This cover protects the controller on a 1.3 kg walking robot that may fall on its back. Datum: the back plate's outer face, on the middle line level with the hip axes; x right seen from behind, y up, z rearward. The plate has fixing points at (±43, 72) and (±14, 14). Servo leads rise from plugs at x = ±27.9 to z = 31.3 and leave sideways between y = 43 and 61. A switch, 10.5 x 15, stands at (-10.5, 32), its rocker reaching z = 25.8. Plugs with 11 mm grips enter from behind at (±25, 27.5), into sockets ending at z = 17.1 and 21.6. The battery's plug, 10.2 wide, comes up from below at x = 2.5, z = 6.6 to 11.8. The controller's board, 66 x 56, has its middle at (0, 49) and its top at z = 6.6. Screw heads up to 4 wide and 1.6 high lie under the cover's rim at (±48.2, 77.1) and (±37, 28.5). A receiver's lead, 2.7 wide, comes down from the head past the plate's upper edge at x = 1.4, z = 2.9. The torso's top plate ends at y = 83.6 and its screw heads at 85.2; a neck 21.8 wide stands on it, its axis at x = 0, z = -27.7. Over the shoulders the cover meets a chest shell at z = -21.7, within x = ±50.4 and below y = 91. Indoor use; 20,000 yearly.

The tall plugs and the switch want different depths, so the cover has two. A hump 33.5 mm deep leaves 31.9 mm inside for the leads. Round the switch a bay drops to a deck at 19.4 mm, where the rocker stands 6.4 mm out for the finger but 7.7 mm below the hump, away from the floor in a fall.

ABS, injection moulded with 1.6 mm walls and a 1.8 mm deck, gives this form in one piece; the sides have 1 degree of draft. The side gates for the leads and the battery plug's notch are open to the rim, so the cover lifts off with the servos and the battery plugged in. The holes for the 11 mm grips are 12 mm wide and flare outward.

The upper screws sit in wells. The lower two hold flat ears, 7 mm wide, which leave room for fingers beside the battery's plug. Four slots ventilate the board.

The model, in FreeCAD:

```python
"""Back cover."""

import math

import FreeCAD as App
import Part
from FreeCAD import Vector

T = 1.2  # all sheet
CLEAR = 2.2
FACE = 18.5  # from the torso's middle to the back plate's inner face
SCREW_Y = 8
FAR_X = 28.5
SHELL = 1.6  # wall of the moulded shells
HIP_X = 29
TORSO_TOP = 82.4
MOUNT_SCREW_X = (15.8, 48.2)
MOUNT_SCREW_Z = (39.4, 77.1)
BOARD_Z = 49
SWITCH_AT = (-10.5, -17)
INLET_AT = (2.5, -16)
CHARGE_AT, SERIAL_AT, PLUG_HOLE = (-25, -21.5), (25, -21.5), 12  # both stand upright, so that their plugs point back, away from the hips; the cover's holes take a grip of 11
COVER_SCREWS, COVER_EAR = [(43, 72), (14, 14)], 3.5  # the lower two hold ears of that half width
COWL_TOP, COWL_SEAM = 87.9, -2  # cover and chest shell reach over the shoulders and meet 2 in front of the torso's middle, at z = -21.7
COWL = [(49.7, COWL_TOP), (38, COWL_TOP, 10), (34, COWL_TOP + 0.9, 10), (30, COWL_TOP, 10), (18.4, COWL_TOP), (14.6, 82.2)]
BACK_OUTLINE = [(34, 18.5), (37, 21.5), (37, 54), (49.7, 64), *COWL]
SHELL_DRAFT, SHELL_DEPTH = 1.5, 1.8  # the wall measured along the pull


def outline(corners, z=0):
    """A closed wire through corners (x, y) or (x, y, radius), at height z."""
    points, ends = [Vector(c[0], c[1], z) for c in corners], []
    for before, here, after, corner in zip(points[-1:] + points[:-1], points, points[1:] + points[:1], corners):
        u, v, radius = (before - here).normalize(), (after - here).normalize(), (*corner, 0)[2]
        half = u.getAngle(v) / 2
        back = radius / math.tan(half)
        ends.append((here + u * back, here + (u + v).normalize() * (radius / math.sin(half) - radius), here + v * back))
    edges = []
    for (start, crown, end), following in zip(ends, ends[1:] + ends[:1]):
        if (end - start).Length > 1e-6:
            edges.append(Part.Arc(start, crown, end).toShape())
        if (following[0] - end).Length > 1e-6:
            edges.append(Part.LineSegment(end, following[0]).toShape())
    return Part.Wire(edges)


def both_x(half):
    """Corners on the right, from the bottom up, and their mirror image."""
    return [*half, *[(-x, *rest) for x, *rest in half[::-1] if x]]


def moved_in(corners, amounts):
    """The counter-clockwise outline with each edge moved inward by its amount."""
    normals = [Vector(a[1] - b[1], b[0] - a[0], 0).normalize() for a, b in zip(corners, corners[1:] + corners[:1])]
    moved = []
    for k, (x, y, *radius) in enumerate(corners):
        n, m, a, b = normals[k - 1], normals[k], amounts[k - 1], amounts[k]
        turn = n.cross(m).z
        moved.append((x + (a * m.y - b * n.y) / turn, y + (b * n.x - a * m.x) / turn, *[r - math.copysign(1, turn) * a for r in radius]))
    return moved


def drafted(corners, leans, low, high, at=0, inset=0):
    """A solid from z = low to high that has the outline at z = at; its sides lean in by leans (degrees), inset inside their place."""
    leans = [math.radians(a) for a in (leans if isinstance(leans, list) else [leans] * len(corners))]
    wires = [outline(moved_in(corners, [inset / math.cos(a) + (z - at) * math.tan(a) for a in leans]), z) for z in (low, high)]
    return Part.makeLoft(wires, True, True)


def pairs(x, y):
    return [(-x, y), (x, y)]


def box(x, y, z):
    """A block between two values on each axis."""
    return Part.makeBox(x[1] - x[0], y[1] - y[0], z[1] - z[0], Vector(x[0], y[0], z[0]))


def posts(places, d, low, high, lean=0):
    """Round posts or cores along z, d across at z = low, leaning in toward z = high."""
    height = high - low
    bases = [Vector(x, y, low) for x, y in places]
    if lean:
        return [Part.makeCone(d / 2, d / 2 - height * math.tan(math.radians(lean)), height, base) for base in bases]
    return [Part.makeCylinder(d / 2, height, base) for base in bases]


def under(profile, inset):
    """What lies under a line of (y, depth) points, for any x."""
    points = [Vector(-60, y, depth - inset * SHELL_DEPTH / SHELL) for y, depth in profile]
    points += [Vector(-60, points[-1].y, -30), Vector(-60, points[0].y, -30), points[0]]
    return Part.Face(Part.makePolygon(points)).extrude(Vector(120, 0, 0))


def torso_room(back):
    """What the torso takes out of the cover: all forward of the back plate's outer face (z = 0), up to the top plate's face."""
    top = TORSO_TOP + T + 0.05
    corners = [(-40, 0), (top, 0), (top + 0.4, back - 5), (-40, back - 5), (-40, 0)]
    return Part.Face(Part.makePolygon([Vector(-80, y, z) for y, z in corners])).extrude(Vector(160, 0, 0))


BACK_FRONT = -(FACE + T - COWL_SEAM) + 0.1
BACK_DEPTH, DECK_DEPTH, COVER_FLOOR = 33.5, 19.4, 1.8  # of the hump, of the low deck round switch and sockets, and under the screws
SWITCH_RIM = (10.5, 15)


def back_body(inset=0):
    """The back cover's outer form, or what lies inset inside it: x across, y up the torso, z behind the rear plate."""
    # over the plugs, with a bay for the finger that works the switch
    hump = drafted(both_x([(40, 38), (40, 79, 4)]), [8, 14, 8, 8], 14, BACK_DEPTH - inset, BACK_DEPTH, inset)
    hump = hump.cut(drafted(both_x([(19.5, 20), (19.5, 47, 4)]), [-8, -20, -8, 0], 14, BACK_DEPTH, DECK_DEPTH, -inset))
    body = under([(5, DECK_DEPTH), (70, DECK_DEPTH), (80, 17.5), (92, 11)], inset).fuse(hump)
    return body.common(drafted(both_x(BACK_OUTLINE), SHELL_DRAFT - 0.5, BACK_FRONT - inset, BACK_DEPTH + 2, 0, inset))


def back_notches():
    """Open to the rim: a gate each side for the servos' leads, and notches for the battery's plug, the receiver's lead, and the screw heads of mounts and hip servos."""
    heads = [(MOUNT_SCREW_X[1], MOUNT_SCREW_Z[1]), (HIP_X + SCREW_Y, FAR_X)]
    gate = drafted(both_x([(25, 39.5), (25, 63.5)]), 1.5, -1, BACK_DEPTH - SHELL - 0.3)
    gates = [gate.translated(Vector(side * 55, 0, 0)) for side in (-1, 1)]
    inlet = drafted(both_x([(6.5, -20), (6.5, 22)]), 1.5, -1, 13.5).translated(Vector(INLET_AT[0], 0, 0))
    return [*gates, inlet, drafted(both_x([(4, 76), (4, 120)]), 1.5, -1, 5),
            *[box(sorted((side * (x - 3), side * 80)), (y - 2.5, y + 2.5), (-1, 2)) for x, y in heads for side in (-1, 1)]]


def back_openings():
    """From outside: wells for the upper screws, the window that the switch stands through, holes for the charger's and the serial plug, and vents."""
    wells = posts(pairs(*COVER_SCREWS[0]), 4.4, COVER_FLOOR, BACK_DEPTH + 3, -0.6)
    (x, y), floor = [size / 2 + 0.5 for size in SWITCH_RIM], DECK_DEPTH - SHELL_DEPTH - 0.2
    window = drafted(both_x([(x, -y, 0.6), (x, y, 0.6)]), -2, floor, BACK_DEPTH, floor)
    window = window.translated(Vector(SWITCH_AT[0], BOARD_Z + SWITCH_AT[1], 0))
    holes = posts([(x, BOARD_Z + y) for x, y in (CHARGE_AT, SERIAL_AT)], PLUG_HOLE, floor, BACK_DEPTH, -2)
    return [*wells, window, *holes, *[drafted(both_x([(14, z, 0.9), (14, z + 2, 0.9)]), -2, BACK_DEPTH - 3, BACK_DEPTH + 3, BACK_DEPTH - 3) for z in (57, 62, 67, 72)]]


def make_back_cover():
    upper, lower = (pairs(*at) for at in COVER_SCREWS)
    core = back_body(SHELL / 2)
    tubes = [core.common(post) for post in posts(upper, 7, 0, 30, -0.6)]
    cover = back_body().cut([back_body(SHELL), torso_room(BACK_FRONT), *back_notches()])
    ears = []
    for x, y in lower:  # flat ears, which leave room for the fingers beside the battery's plug
        ear = Part.Face(outline(both_x([(COVER_EAR, y - COVER_EAR, 2), (COVER_EAR, BACK_OUTLINE[0][1] + SHELL / 2)])))
        ears.append(ear.extrude(Vector(0, 0, COVER_FLOOR)).translated(Vector(x, 0, 0)))
    cover = cover.fuse(tubes + ears).removeSplitter()
    return cover.cut(back_openings() + posts(upper + lower, CLEAR, 0, COVER_FLOOR))


result = make_back_cover()
Part.show(result)
```
